- Job: one of two supports that hold a vertical servo motor's mounting plate over a steel floor plate, so that a toothed belt can run between the two plates.
- Height between the plates: 45 mm.
- Two M10 screws go down through the mounting plate into threads in the floor plate, 50 mm apart on a line along the belt.
- The mounting plate is slotted. It slides 24 mm along that line to tension or free the belt, then is clamped.
- Room, from the midpoint between the screws: 35 mm toward the belt, 29 mm away from it, 60 mm each way along the line.
- Belt pull: about 600 N along the line, shared by both supports.
- Dry cabinet; 600 a year.

This is a spacer that two screws squeeze, so I keep it a plain block: 6061 flat bar, sawn to 30 × 80 × 45 mm, with two 11 mm through holes 50 mm apart. It needs no threads, because the screws reach the floor plate.

The width of 30 mm leaves 9.5 mm of metal on each side of a hole and stays clear of the belt. The length of 80 mm gives the sliding plate a seat 15 mm beyond each screw.

Two M10 at about 27 kN each press on 2,200 mm² of block, or 25 MPa, which this aluminium bears easily. Friction under that clamping, at 0.15, holds some 8 kN against a belt pull of 600 N. No dowel or key is needed.

The part in build123d (millimetres):

```python
"""Servo riser."""

import functools
import math
from build123d import *

CLEAR = {3: 3.4, 4: 4.5, 5: 5.5, 6: 6.6, 8: 9, 10: 11, 12: 13.5}
SERVO_SLOTS = (130, 50)
RISER = (30, 80, 45)
LOW = (Align.CENTER, Align.CENTER, Align.MIN)
once = functools.cache


def corners(points, closed=True):
    """Lines (a, b) and arcs (a, middle, b) through the points. A third number rounds that corner, or bevels it if negative."""
    runs = []
    for i, p in enumerate(points):
        here, size = Vector(p[0], p[1]), p[2] if len(p) > 2 else 0
        if not size:
            runs.append((here,))
            continue
        back, on = ((Vector(q[0], q[1]) - here).normalized() for q in (points[i - 1], points[(i + 1) % len(points)]))
        half = math.radians(back.get_angle(on)) / 2
        leg = size / math.tan(half) if size > 0 else -size
        middle = [here + (back + on).normalized() * (size / math.sin(half) - size)] if size > 0 else []
        runs.append((here + back * leg, *middle, here + on * leg))
    path = []
    for run, after in zip(runs, runs[1:] + runs[:1] * closed + [None] * (not closed)):
        path += [run] * (len(run) > 1)
        if after and (after[0] - run[-1]).length > 1e-6:
            path.append((run[-1], after[0]))
    return path


def outline(points, plane=Plane.XY):
    return plane * Face(Wire([Edge.make_line(*run) if len(run) == 2 else Edge.make_three_point_arc(*run) for run in corners(points)]))


def turn(profile):
    """Revolves (diameter, z) corners about z."""
    revolve(outline([(d / 2, *rest) for d, *rest in profile], Plane.XZ), Axis.Z)


def revolved(profile):
    with BuildPart() as piece:
        turn(profile)
    return piece.part


UP = Rot(0, 0, 0)


def spots(points, z, facing=UP):
    return [Pos(x, y, z) * facing for x, y in points]


def cut(places, profile):
    tool = revolved(profile)
    with Locations(*places):
        add(tool, mode=Mode.SUBTRACT)


def drill(places, d, depth):
    cut(places, [(0, 0.5), (d, 0.5), (d, -depth), (0, -depth)])


RISER_HOLES = spots([(0, s * SERVO_SLOTS[1] / 2) for s in (-1, 1)], RISER[2])


@once
def make_servo_riser():
    with BuildPart() as bar:
        Box(*RISER, align=LOW)
        drill(RISER_HOLES, CLEAR[10], RISER[2])
    return bar.part


result = make_servo_riser()
```
